Needed: the fixed friction face of a holding brake, 3,000 a year.

A friction disc with a lining from 52 to 74 mm diameter is pressed on it with 378 N, and passes on 4.5 N m. Angles are about the shaft axis. Three posts, 8 mm in diameter, carry the plate at 90°, 210° and 330° on an 84 mm circle, each with an M4 screw through it. On the same circle, at 30°, 150° and 270°, the M5 screws that mount the finished brake must pass with their 8.5 mm heads and the driver. A cable connector snaps into a 4 mm hole at 60°, for a wall just under 4 mm.

A 38 mm hub goes through the middle. The housing round the plate has a 116 mm bore. The air gap is only 0.3 mm, so the plate must be flat and stay so under load.

The plate is flat with a simple outline, so it is laser-cut from S235 and ground on both faces. Grinding makes the friction face flat and the 3.8 mm thickness true.

The bore is 40, to clear the 38 mm hub. The outside is 98, which leaves metal beyond the M4 holes. The mounting screws pass through notches 9.5 wide, open to the rim, so the brake can be assembled first and mounted afterwards.

Each notch lies midway between two posts, where the plate bends most. Taken as a straight beam of 73 mm with 126 N on it, the moment is 126 × 73 / 8 = 1.15 N m. The section left inside the notch is 17 × 3.8 mm, so the stress is 28 MPa. The same estimate gives about 0.04 mm of bow, small against the 0.3 mm gap.

CAD program (build123d, mm):

```python
"""Brake end plate."""

from math import cos, radians, sin
from build123d import *

CUT = Mode.SUBTRACT


def polar(r, angle):
    return r * cos(radians(angle)), r * sin(radians(angle))


def circle_of(d, count, first):
    """Points evenly spaced on a pitch circle."""
    return [polar(d / 2, first + 360 * k / count) for k in range(count)]


CLEAR = {3: 3.4, 4: 4.5, 5: 5.5}
BRAKE_D = 96
BRAKE_PCD = 84
END_PLATE_T = 3.8
PLATE_BORE = 40
BRAKE_SCREWS = circle_of(BRAKE_PCD, 3, 30)
BRAKE_SPACERS = circle_of(BRAKE_PCD, 3, 90)
SCREW_NOTCH = 9.5
CONNECTOR_ANGLE = 60
CONNECTOR_PEG = 4


def rounds(points, d, z0, z1, mode=Mode.ADD, plane=Plane.XY):
    """Pins, or with CUT holes, from z0 to z1 above a plane."""
    with Locations(*[plane * Pos(x, y, (z0 + z1) / 2) for x, y in points]):
        Cylinder(d / 2, abs(z1 - z0), mode=mode)


def rim_notches(places, width):
    with BuildSketch() as sketch:
        for x, y in places:
            with Locations((1.1 * x, 1.1 * y)):
                SlotCenterPoint((0, 0), (0.1 * x, 0.1 * y), width)
    return sketch.sketch


def brake_plate(d):
    """The brake's mounting screws and their driver pass through its notches."""
    with BuildSketch() as sketch:
        Circle(d / 2)
        Circle(PLATE_BORE / 2, mode=CUT)
        add(rim_notches(BRAKE_SCREWS, SCREW_NOTCH), mode=CUT)
    return sketch.sketch


with BuildPart() as part:
    extrude(brake_plate(BRAKE_D + 2), END_PLATE_T)
    rounds(BRAKE_SPACERS, CLEAR[4], 0, END_PLATE_T, CUT)
    rounds([polar(BRAKE_PCD / 2, CONNECTOR_ANGLE)], CONNECTOR_PEG, 0, END_PLATE_T, CUT)

result = part.part
```
